A thumb on the side of a camera grip pushes this slider up or down to zoom. It moves 1.5 mm each way and drives a small switch that springs back to the middle.

Take the floor of the outer recess as z 0, with z outward and x along the travel. The recess is 19 x 6 mm with round ends. Its floor is a wall 1.6 mm thick with a slot of 7.4 x 2.8 mm. The wall belongs to two shell halves that part along the slot's long centreline, so they can close round the slider. Behind the wall is a pocket of 15.2 x 5.6 mm, open at the back.

The switch lever is 1.4 mm square and ends at z -3.1; the switch body starts at z -5.

The thumb presses with up to 10 N. The slider must not fall out, and the slot must stay covered at both ends of travel. We build 100,000 a year.

Because the shells close round the slot, the slider can be one piece with a head on each side of the wall. The outer cap is 13.6 x 5 mm and the inner plate 11.6 x 5 mm, each 0.1 mm off the wall. At full travel the plate still overlaps the slot's end by 0.6 mm.

The neck is 4.4 x 2.6 mm. In a 7.4 mm slot it can move 1.5 mm each way, so the slot's ends are the stops. Under 10 N its 11 mm² see about 1 MPa.

Behind the plate the neck goes on as a fork with a 1.5 mm gap astride the lever. It ends 0.7 mm before the switch body. The cap has a hollow for the thumb and five small ridges across the travel.

I mould it in ABS and part it along the middle. The mould opens across the travel, so both heads, the fork and the ridges come out without slides.

CAD program (CadQuery, mm):

```python
"""Zoom slider. x along its travel, z outward."""

import cadquery as cq

RIB_T = 1.2
SEAM = 0.1
ZOOM_CAP = (13.6, 5)
ZOOM_NECK = (4.4, 2.6)
ZOOM_WALL = 1.6
LEVER_W = 1.4

half, inside = ZOOM_CAP[0] / 2, -ZOOM_WALL - SEAM

slider = cq.Workplane("XY", origin=(0, 0, SEAM)).slot2D(*ZOOM_CAP).extrude(2.7 - SEAM, taper=4)

# saddle for the thumb
saddle = cq.Workplane("XZ").center(0, 9.8).circle(17 / 2).extrude(half, both=True)
ribs = (
    cq.Workplane("XZ")
    .pushPoints([(x, 1.25 + x * x / 17) for x in (-2.8, -1.4, 0, 1.4, 2.8)])
    .circle(0.7 / 2)
    .extrude(1.9, both=True)
)
slider = slider.cut(saddle).union(ribs)

neck = cq.Workplane("XY", origin=(0, 0, inside)).rect(*ZOOM_NECK).extrude(SEAM - inside)
plate = (
    cq.Workplane("XY", origin=(0, 0, inside - RIB_T))
    .rect(ZOOM_CAP[0] - 2, ZOOM_CAP[1])
    .extrude(RIB_T)
    .edges("|Z")
    .fillet(0.8)
)
fork = (
    cq.Workplane("XY", origin=(0, 0, inside - 2.6))
    .rect(*ZOOM_NECK)
    .extrude(2.6 - RIB_T)
)
slot = (
    cq.Workplane("XY", origin=(0, 0, inside - 3))
    .rect(LEVER_W + SEAM, ZOOM_CAP[1])
    .extrude(3 - RIB_T)
)
slider = slider.union(neck).union(plate).union(fork).cut(slot)

result = slider
```
